The rod carries the force of an air cylinder from its piston to a fork. From the front tip: M8x1.25 over 20 mm for the fork; an 8 mm bush and seal run behind it. With the rod fully in, the cylinder's nose face is at 24 mm and the wiper lip at 25.5 mm, and the end buffer may let the rod go 0.8 mm further. The piston's two hubs have 6 mm bores and fill 123 to 133 mm; an M5 nut, 4.7 mm high, clamps them from behind. The rod must be held still while the fork is tightened. It pushes 314 N and pulls 264 N, with up to 235 mm between the pinned ends of the whole unit. The seal needs a smooth, rust-free surface. Yearly need: 20,000.

Stainless 303 resists rust and turns well. Both ends are turned and threaded, the flats milled, and the running length ground centreless to 7.97 mm.

As a pinned 8 mm bar 235 mm long it would buckle at about 6.9 kN, so 314 N is no concern. The relief behind the M8 thread is 6.2 mm across: 314 / 30.2 = 10 MPa.

Two flats, 7 mm apart, take a spanner. They end at 23.5 mm, 2 mm short of the wiper, so they stay clear of the lip when the buffer gives 0.8 mm.

At 123 mm a shoulder takes the piston's push. The seat behind it is 5.97 mm and stops at 130.5 mm, so the thread's relief lies inside the hubs and the nut finds full thread. That relief, 3.9 mm across, is the weak section. Air loads it with 264 / 11.9 = 22 MPa, but tightening loads it far more, so I limit the nut to 2 N m.

The part in build123d (millimetres):

```python
"""Rod."""

from build123d import *

BARREL_L = 86
CAP_L = 16
NOSE_L = 20
EDGE = 0.4
SPIGOT_L = 8
ROD_D, ROD_PLAY = 8, 0.03
ROD_THREAD_L = 20
ROD_NECK_D = 6.2
ROD_NECK_L = 2.5
ROD_FLATS, ROD_FLATS_L, ROD_PROUD = 7, 3.5, 4
SEAT_D, SEAT_L = 6, 7.5  # the piston's seat on the rod
STUB_D = 5
STUB_L = 16
STUB_NECK_D = 3.9
STUB_NECK_L = 2
PISTON_HALF = 10
HUB_L = 5
NOSE_X = ROD_THREAD_L + ROD_PROUD
BARREL_X = NOSE_X + NOSE_L + CAP_L
PISTON_X = BARREL_X + BARREL_L - SPIGOT_L - PISTON_HALF
ROD_SHOULDER = PISTON_X - HUB_L
ROD_L = ROD_SHOULDER + STUB_L


def half_section(*corners, plane=Plane.XZ):
    """The face to revolve, from its corners as (diameter, length)."""
    with BuildSketch(plane) as face:
        with BuildLine():
            Polyline(*[(d / 2, z) for d, z in corners], close=True)
        make_face()
    return face.sketch


running, seat, seat_end = ROD_D - ROD_PLAY, SEAT_D - ROD_PLAY, ROD_SHOULDER + SEAT_L
with BuildPart() as rod:
    revolve(half_section(
        (0, 0), (ROD_NECK_D, 0), (ROD_D, (ROD_D - ROD_NECK_D) / 2), (ROD_D, ROD_THREAD_L - ROD_NECK_L),
        (ROD_NECK_D, ROD_THREAD_L - ROD_NECK_L), (ROD_NECK_D, ROD_THREAD_L), (running - 2 * EDGE, ROD_THREAD_L),
        (running, ROD_THREAD_L + 2 * EDGE), (running, ROD_SHOULDER), (seat, ROD_SHOULDER), (seat, seat_end - EDGE),
        (seat - 2 * EDGE, seat_end), (STUB_NECK_D, seat_end), (STUB_NECK_D, seat_end + STUB_NECK_L),
        (STUB_D, seat_end + STUB_NECK_L), (STUB_D, ROD_L - (STUB_D - STUB_NECK_D) / 2), (STUB_NECK_D, ROD_L), (0, ROD_L)), Axis.Z)
    with BuildSketch(Plane.XY.offset(ROD_THREAD_L)):
        with GridLocations(0, ROD_FLATS + ROD_D, 1, 2):
            Rectangle(ROD_D, ROD_D)
    extrude(amount=ROD_FLATS_L, mode=Mode.SUBTRACT)

result = rod.part
```
